Hand lever for a quarter-turn valve, 200,000 a year, used in damp places. Datum: stem axis, and the step it sits on; x points away from the handle, y to the left of x.

The stem's step is 9.2 mm across. Above it is an 8.5 mm key with flats 5 mm apart, along x. An M8 nut clamps through a 13 mm washer.

Both ends of the 90 degree turn, clockwise to shut, must stop on a fixed lug. With the lever open, its flanks are at x -3.35 and 1.35, it reaches from the 16.5 mm neck to y -13, and spans z -5.3 to -12.3.

The handle runs over a 26.7 mm pipe, axis at z -33, with 30 mm of finger room. Stay below z 27 and within 115 mm, including a thin grip. At 88 mm the hand applies 6 N m sideways, or 50 N down.

One strip can be handle, hub and stops, so a progressive die makes the whole lever from S355MC, 16 x 2.66 mm. Pushed down, 50 x 84.5 N mm bends the 10.9 mm left beside the hole at 329 MPa; 2 mm strip would yield.

Finger room needs the handle's underside above z 10.3, grip included. The strip cranks up at 45 degrees by 16.5 mm and ends 101.5 mm from the stem.

Two tabs fold down, one at the side for open and one at the heel for shut. They drop 10.4 mm and overlap the lug by 5 mm. The lug pushes on their edges, where they are 6.65 mm wide or more: 520 N bends them there at under 80 MPa. The fold above is also twisted, and harder, so the stops are to be tested. The corner between them is cut away so that each can fold.

The inside radius is only 2.2 mm, which is why I call for the cold-forming grade. The hole has 0.1 mm of play on the key. Zinc plating of 8 µm slows rust.

The model, in FreeCAD:

```python
"""Lever."""

import FreeCAD as App
import Part
from FreeCAD import Vector
from math import cos, radians, sin, tan

DRAFT = 3
SLOPE = tan(radians(DRAFT))
LUG_X = -1
LUG_W = 4.4
LUG_REACH = 13
STEM_FLATS = 5
KEY_D = 8.5
LEVER_T, LEVER_W = 2.66, 16
LEVER_REACH = 101.5
CRANK_X, CRANK_RISE, CRANK_ANGLE = -14.5, 16.5, 45
KNEE_X = CRANK_X - CRANK_RISE / tan(radians(CRANK_ANGLE))
FOOT_R, KNEE_R, TAB_R = 3, 10, 2.2
TAB_DROP, TAB_WAIST, TAB_CORNER = 10.4, 5, 1.35
TAB_BACK, TAB_ROOT, TAB_FLARE = 10.5, 4.5, 3
LUG_FLANK = LUG_W / 2 + (LUG_REACH - LEVER_W / 2 - TAB_R) * SLOPE  # half the drafted lug, where the tabs meet it
OPEN_STOP, SHUT_STOP = LUG_FLANK - LUG_X, LUG_FLANK + LUG_X
KEY_PLAY = 0.1


def crank():
    """The middle line of the lever's strip, from its heel to the centre of its round tip."""
    low, high = LEVER_T / 2, LEVER_T / 2 + CRANK_RISE
    angle = radians(CRANK_ANGLE)
    foot_r, knee_r = FOOT_R + low, KNEE_R + low
    foot = foot_r * tan(angle / 2)  # from each corner to the ends of its bend
    knee = knee_r * tan(angle / 2)
    heel = Vector(LEVER_W / 2, 0, low)
    foot_start = Vector(CRANK_X + foot, 0, low)
    foot_mid = foot_start + Vector(-sin(angle / 2), 0, 1 - cos(angle / 2)) * foot_r
    foot_end = Vector(CRANK_X - foot * cos(angle), 0, low + foot * sin(angle))
    knee_start = Vector(KNEE_X + knee * cos(angle), 0, high - knee * sin(angle))
    knee_end = Vector(KNEE_X - knee, 0, high)
    knee_mid = knee_end + Vector(sin(angle / 2), 0, cos(angle / 2) - 1) * knee_r
    tip = Vector(LEVER_W / 2 - LEVER_REACH, 0, high)
    return Part.Wire([
        Part.LineSegment(heel, foot_start).toShape(),
        Part.Arc(foot_start, foot_mid, foot_end).toShape(),
        Part.LineSegment(foot_end, knee_start).toShape(),
        Part.Arc(knee_start, knee_mid, knee_end).toShape(),
        Part.LineSegment(knee_end, tip).toShape(),
    ])


def arm():
    """The cranked strip."""
    x, y = LEVER_W / 2, LEVER_W / 2
    section = Part.makePolygon([
        Vector(x, -y, 0),
        Vector(x, y, 0),
        Vector(x, y, LEVER_T),
        Vector(x, -y, LEVER_T),
        Vector(x, -y, 0),
    ])
    strip = crank().makePipeShell([section], True, False)
    tip = Part.makeCylinder(LEVER_W / 2, LEVER_T, Vector(LEVER_W / 2 - LEVER_REACH, 0, CRANK_RISE))
    return strip.fuse(tip).removeSplitter()


def prism(points, direction):
    """The closed outline through the points, extruded."""
    return Part.Face(Part.makePolygon(points + points[:1])).extrude(direction)


def stop_tab(back, stop):
    """A tab folded down from the strip's near edge; it begins at x = -back, and narrows round the bend and below it to x = -stop."""
    sections = []
    for angle in range(0, 91, 15):
        a = radians(angle)
        origin = Vector(-back, -LEVER_W / 2, -TAB_R)
        outward = Vector(0, -sin(a), cos(a))
        width = Vector(back + TAB_ROOT + (TAB_FLARE - stop - TAB_ROOT) * angle / 90, 0, 0)
        inner = origin + outward * TAB_R
        outer = origin + outward * (TAB_R + LEVER_T)
        sections.append(Part.makePolygon([inner, inner + width, outer + width, outer, inner]))
    bend = Part.makeLoft(sections, True)
    y = -LEVER_W / 2 - TAB_R
    leg = prism(
        [
            Vector(-back, y, -TAB_R),
            Vector(-back, y, -TAB_DROP),
            Vector(-stop, y, -TAB_DROP),
            Vector(-stop, y, -TAB_WAIST),
            Vector(TAB_FLARE - stop, y, -TAB_R),
        ],
        Vector(0, -LEVER_T, 0),
    )
    corners = [
        e for e in leg.Edges
        if e.BoundBox.XLength < 0.01 and e.BoundBox.ZMax < -TAB_DROP + 0.01
    ]
    leg = leg.makeFillet(TAB_CORNER, corners)
    return bend.fuse(leg)


key_width = STEM_FLATS + KEY_PLAY
key = Part.makeCylinder((KEY_D + KEY_PLAY) / 2, LEVER_T).common(
    Part.makeBox(LEVER_W, key_width, LEVER_T, Vector(-LEVER_W / 2, -key_width / 2, 0))
)
corner = prism(
    [
        Vector(TAB_ROOT, -LEVER_W / 2, 0),
        Vector(LEVER_W / 2, -LEVER_W / 2, 0),
        Vector(LEVER_W / 2, -TAB_ROOT, 0),
    ],
    Vector(0, 0, LEVER_T),
)

# The side tab is the open stop, the heel tab the shut stop
side_tab = stop_tab(TAB_BACK, OPEN_STOP)
heel_tab = stop_tab(LEVER_W / 2, SHUT_STOP).mirror(Vector(0, 0, 0), Vector(1, 1, 0))
result = arm().cut(key).cut(corner).fuse(side_tab).fuse(heel_tab).removeSplitter()
Part.show(result)
```
